A magnet rotor of 2.7 kg runs at up to 3,600 rpm and is balanced by adding putty, never by cutting its core. A ring at each end of the core holds the putty.

- Shaft: steel, 29.97 mm, plain where the ring sits. The ring must stay tight at 110 °C with no fastener; it may be heated to 200 °C for fitting.
- Front position: exactly 5 mm between a 33 mm shaft collar and the core's end. The rear ring is the same part.
- Core and magnets: magnets lie from radius 27.8 to 31.2 and end 0.1 mm short of the core's ends. The ring must not draw off their flux.
- Stator bore around it: 64 mm.
- Correction: at least 12 g mm at each end, in any direction, with putty of 3 g/cm³.
- Quantity: 20,000 a year.

The ring stands only 0.1 mm from the magnets' ends, so it must not be magnetic. Aluminium 6061-T6 tube suits, turned to length and then drilled.

The bore is 29.9 mm, 0.07 mm under the shaft. Aluminium outgrows steel by about 0.03 mm at 110 °C, so some 0.04 mm of grip remains. At 200 °C the bore opens by 0.13 mm and the ring slides on.

The thickness is the 5 mm that the front gap gives. The outside is 60 mm, which leaves 2 mm to the stator's bore all round.

Eight through holes of 5 mm stand on a 46 mm circle. One full hole holds 98 mm³, or 0.29 g, and corrects 6.8 g mm. Three neighbours together give 6.8 × 2.41 = 16 g mm, above the 12 asked for, and eight holes let the correction be split toward any angle. Chamfers of 0.5 mm lead the ring onto the shaft.

The model, in CadQuery:

```python
"""Balance ring."""

import cadquery as cq

LEAD_IN = 0.5
BALANCE_D, BALANCE_BORE, BALANCE_T, BALANCE_HOLES, BALANCE_HOLE_D, BALANCE_CIRCLE = 60, 29.9, 5, 8, 5, 46  # shrunk on, and still tight when hot

ring = (
    cq.Workplane("XY")
    .circle(BALANCE_D / 2)
    .circle(BALANCE_BORE / 2)
    .extrude(BALANCE_T)
    .faces("<Z or >Z")
    .edges()
    .chamfer(LEAD_IN)
)

# they take the balancing putty
holes = (
    cq.Workplane("XY")
    .polarArray(BALANCE_CIRCLE / 2, 0, 360, BALANCE_HOLES)
    .circle(BALANCE_HOLE_D / 2)
    .extrude(BALANCE_T)
)

result = ring.cut(holes)
```
